Rain runs over the flat steel deck of a field robot, and a plastic speaker box, 146 × 120 mm, must stand 13 mm above it on this part. From the box's centre, with y to the rear, four M4 screws come up through the deck at x ±24, y −45 and 44, and pull the box down. Electronics lie under the deck, so no water may follow the screws through their holes. A lead grommet 30 mm across stands 2 mm proud of the deck at x 0, y 37 and has to stay free. The load is the box's weight and the pull of the screws. One is made each year.

Water is the problem here, not strength. An open frame with 4 mm walls follows the box's outline and leaves the grommet free. Four round bosses, 14 mm across, take the screws' pull.

Under each boss a recess 10 mm wide and 1.5 mm deep holds an O-ring of 2 mm cord. The screw squeezes it by a quarter and so seals its own hole against the deck. Ties 10 mm wide join each boss to the nearer end wall. They stop 2 mm below the top, so water that creeps in under the box drops off before it reaches a boss. Two weep holes, 6 × 2 mm, let it out at the rear.

For a single piece PETG is printed, upside down: the recesses and weep holes then open upward and need no support, and the ties bridge only 4 to 5 mm in the middle and 6 to 7 mm at their edges, where the round boss falls back.

The model, in CadQuery:

```python
"""Speaker plinth."""

import math
import cadquery as cq

SIDES = (-1, 1)
CLEAR = {2.2: 2.4, 2.5: 2.9, 2.9: 3.2, 3: 3.4, 4: 4.5, 5: 5.5, 6: 6.6, 8: 8.4}  # clearance holes
PLINTH_H = 13
PLINTH_WALL = 4
PLINTH_R = 4
PLINTH_FOOT_D, O_RING_BORE, O_RING_CORD, O_RING_DEEP = 14, 6, 2, 1.5  # an O-ring under each boss keeps the water on the deck out of the screw's hole
PLINTH_TIE, PLINTH_WEEP = (10, 11), (6, 2)  # water that creeps in under a box drops off short of the bosses, and runs out at the back
SPEAKER_BOX = (146, 120, 88)
SPEAKER_BOX_Y = 252
SPEAKER_BOLTS = [(s * 24, y) for y in (207, 296) for s in SIDES]


def block(xs, ys, zs):
    """A box between two x, two y and two z."""
    spans = (xs, ys, zs)
    return cq.Workplane("XY").box(*[abs(b - a) for a, b in spans]).translate(tuple(sum(span) / 2 for span in spans))


def about(middle, size):
    return middle - size / 2, middle + size / 2


def rounded(length, width, r):
    """A plinth-high block with rounded corners."""
    return cq.Workplane("XY").rect(length, width).extrude(PLINTH_H).edges("|Z").fillet(r)


size = SPEAKER_BOX[:2]
bolts = [(x, y - SPEAKER_BOX_Y) for x, y in SPEAKER_BOLTS]

frame = rounded(*size, PLINTH_R).cut(rounded(size[0] - 2 * PLINTH_WALL, size[1] - 2 * PLINTH_WALL, 1))
frame = frame.union(cq.Workplane("XY").pushPoints(bolts).circle(PLINTH_FOOT_D / 2).extrude(PLINTH_H))
for x, y in bolts:  # each boss is tied to the nearer end
    frame = frame.union(block(about(x, PLINTH_TIE[0]), (y, math.copysign(size[1] / 2 - 1, y)), (0, PLINTH_TIE[1])))

holes = cq.Workplane("XY").pushPoints(bolts)
frame = frame.cut(holes.circle(CLEAR[4] / 2).extrude(PLINTH_H))
frame = frame.cut(holes.circle(O_RING_BORE / 2 + O_RING_CORD).extrude(O_RING_DEEP, combine=False))

for s in SIDES:
    frame = frame.cut(block(about(s * (size[0] / 2 - PLINTH_WALL - PLINTH_WEEP[0]), PLINTH_WEEP[0]), (size[1] / 2 - PLINTH_WALL, size[1] / 2), (0, PLINTH_WEEP[1])))

result = frame
```
